This piece collects the air thrown out by a robot vacuum's fan and leads it to the tail. Put the datum on the fan's axis at the chassis floor, x toward the tail. The impeller is 44 mm across; its disc starts 1.9 mm and its vanes end 10.2 mm above the motor's foot. The 18 mm motor takes three M2 countersunk screws on a 12 mm circle. Its lead leaves at −28°, with a 9.3 × 3.7 mm plug already fitted. Chassis bosses for 2 mm thread-forming screws end at z 11, at (−7, 30.8), (−8, −34) and (50, 9.2). A flat cover closes the top at z 12.5. The exhaust chamber begins at x 104. Beyond x 57, a board and the battery bay leave y −17 to 7.2. The air is dusty but filtered, and 30,000 pieces are needed each year.

Volute, duct and motor seat fit in one tray that is open at the top, so I injection mould it in ABS with 1.5 mm walls.

The wall starts 1.5 mm from the impeller at the tongue and widens to 8.5 mm over 290°, in three tangent arcs, to take the growing flow. It runs into a duct 19 mm wide and 10.8 mm high, about 205 mm², which fits between board and battery. The duct's mouth leans 3°, so that the core can shut off against the cavity.

The floor is 1.7 mm thick. That puts the vanes' top at z 11.9, 0.6 mm under the cover.

The lead could otherwise touch the turning disc. It runs in a tunnel cut through the floor instead, under a roof 1 mm thick. A 10.4 × 4.8 mm window lets the plug through before the motor is seated over it.

Three ears, 1.5 mm thick, rest on the chassis bosses.

The model, in build123d:

```python
"""Scroll. The brief's datum, the fan's axis at the chassis floor, lies here at x 10, y -2, z 4."""

import math
from functools import cache
from build123d import *

DRAFT = 0.6
SHUT_DRAFT = 3  # of the edges along which a mould's halves shut on each other
WALL, THIN = 2, 1.5  # outer and inner walls
THIN_R = THIN / 2
CUT = Mode.SUBTRACT
BELLY = 2
FLOOR = BELLY + WALL
SMALL_CLEAR = 2.2
SMALL_BOSS = 4.4
FAN_X = 10
FAN_Y = -2
SCROLL_R, SCROLL_ANGLES, SCROLL_FLOOR, SCROLL_TOP = (23.5, 30.5), (12, 302), 5.7, 16.5
DUCT_Y = (-16, 3)
DUCT_END = 114
FAN_SCREWS, FAN_LEAD_ANGLE, TUNNEL_WIDTH = [(3, 28.8), (2, -36), (60, 7.2)], -28, 2.2
PLUG_WINDOW = (10.4, 4.8)
BELL_D = 18
FAN_MOTOR_PCD = 12
CENTRE = [(0, 0)]


def polar(r, degrees, x=0, y=0):
    return x + r * math.cos(math.radians(degrees)), y + r * math.sin(math.radians(degrees))


def rect(x0, x1, y0, y1, r=0):
    with BuildSketch() as s:
        with Locations(((x0 + x1) / 2, (y0 + y1) / 2)):
            Rectangle(abs(x1 - x0), abs(y1 - y0))
        if r:
            fillet(s.vertices(), r)
    return s.sketch


def discs(points, d):
    with BuildSketch() as s:
        with Locations(*[p[:2] for p in points]):
            Circle(d / 2)
    return s.sketch


def slot(a, b, width):
    with BuildSketch() as s:
        with Locations(((a[0] + b[0]) / 2, (a[1] + b[1]) / 2)):
            SlotCenterToCenter(math.dist(a, b), width, rotation=math.degrees(math.atan2(b[1] - a[1], b[0] - a[0])))
    return s.sketch


def poly(points, r=0):
    with BuildSketch() as s:
        Polygon(*points, align=None)
        if r:
            fillet(s.vertices(), r)
    return s.sketch


def union(sketches):
    return Sketch() + list(sketches)


def drafted(sketch, z0, z1, draft=DRAFT):
    """The solids of a sketch that is true at z0 and narrows by the draft on its way to z1."""
    solids = [Solid.extrude(Pos(0, 0, z0) * face, (0, 0, z1 - z0)) for face in sketch.faces()]
    if draft:
        neutral = Plane((0, 0, z0), z_dir=(0, 0, z1 - z0))
        solids = [s.draft([f for f in s.faces() if abs(f.normal_at().Z) < 0.5], neutral, draft) for s in solids]
    return Part(solids)


def pull(sketch, z0, z1, draft=DRAFT, mode=Mode.ADD):
    """Drafted extrusion."""
    add(drafted(sketch, z0, z1, draft), mode=mode)


def block(sketch, z0, z1, mode=Mode.ADD):
    """Straight extrusion."""
    extrude(Pos(0, 0, z0) * sketch, amount=z1 - z0, dir=(0, 0, 1), mode=mode)


def turned(profile, axes=CENTRE, mode=Mode.ADD):
    """Revolves a profile of (r, z) about each upright axis."""
    solid = Solid.revolve((Plane.XZ * poly(profile)).face(), 360, Axis.Z)
    add([Pos(x, y) * solid for x, y in axes], mode=mode)


def level(part, z):
    """The edges of a piece that lie at this height."""
    return part.edges().filter_by(lambda e: all(abs(e.position_at(t).Z - z) < 1e-4 for t in (0, 0.5, 1)))


def room(sketch, z0, z1, draft=DRAFT, r=THIN_R):
    """The solids of a drafted pocket whose floor, at z1, meets its walls in a radius."""
    return Part([s.fillet(r, level(s, z1)) for s in drafted(sketch, z0, z1, draft).solids()])


@cache
def scroll(grow=0):
    """The volute, three tangent arcs that widen from the tongue, and its duct to the tail."""
    (r0, r1), (a0, a1) = SCROLL_R, SCROLL_ANGLES
    at = lambda f: polar(r0 + (r1 - r0) * f + grow, a0 + (a1 - a0) * f, FAN_X, FAN_Y)
    left, right, end = DUCT_Y[0] - grow, DUCT_Y[1] + grow, DUCT_END + max(grow - THIN, 0)
    with BuildSketch() as s:
        with BuildLine():
            arc = ThreePointArc(at(0), at(1 / 6), at(1 / 3))
            for f in (2 / 3, 1):
                arc = TangentArc(arc @ 1, at(f), tangent=arc % 1)
            knee = arc @ 1 + (arc % 1) * ((left - (arc @ 1).Y) / (arc % 1).Y)
            Polyline(arc @ 1, knee, (end, left), (end, DUCT_Y[1] - 1), at(0))
        make_face()
        add(rect(FAN_X, end, left, right))
    return s.sketch


def countersinks(points, face, d):
    turned([(0, face), (d / 2 + 0.1, face), (SMALL_CLEAR / 2, face + d / 2 + 0.1 - SMALL_CLEAR / 2), (SMALL_CLEAR / 2, face + 3), (0, face + 3)], points, CUT)


def fan_ears():
    anchors = [(FAN_X, FAN_Y), (FAN_X, FAN_Y), (FAN_SCREWS[2][0], 0)]
    return union(slot(at, anchor, SMALL_BOSS + 0.6) for at, anchor in zip(FAN_SCREWS, anchors))


def fan_motor_screws():
    return [polar(FAN_MOTOR_PCD / 2, FAN_LEAD_ANGLE + 60 + 120 * k, FAN_X, FAN_Y) for k in range(3)]


def lead_way(start, width, end=42):
    return Location((FAN_X, FAN_Y, 0), (0, 0, FAN_LEAD_ANGLE)) * rect(start, end, -width / 2, width / 2)


def lead_tunnel():
    """Under the scroll's floor, it keeps the motor's lead off the impeller; the plug goes through its window, which the motor then covers."""
    length, width = PLUG_WINDOW
    return drafted(lead_way(FAN_MOTOR_PCD / 2, TUNNEL_WIDTH) + lead_way(BELL_D / 2 - 0.8 - length, width, BELL_D / 2 - 0.8), FLOOR, SCROLL_FLOOR, 0)


with BuildPart() as p:
    pull(scroll(THIN), SCROLL_TOP, FLOOR)
    pull(rect(-50, DUCT_END, -50, 50), SCROLL_TOP, FLOOR, SHUT_DRAFT, Mode.INTERSECT)
    block(fan_ears(), SCROLL_TOP - THIN, SCROLL_TOP)
    add(room(scroll() + rect(DUCT_END - 1, DUCT_END + 2, *DUCT_Y), SCROLL_TOP, SCROLL_FLOOR), mode=CUT)
    block(discs(FAN_SCREWS, SMALL_CLEAR), SCROLL_TOP - THIN, SCROLL_TOP, CUT)
    block(lead_way(BELL_D / 2 - 0.2, TUNNEL_WIDTH + 2.4) & scroll(THIN / 2), SCROLL_FLOOR, SCROLL_FLOOR + 1)
    add(lead_tunnel(), mode=CUT)
    countersinks(fan_motor_screws(), FLOOR, 4.5)

result = p.part
```
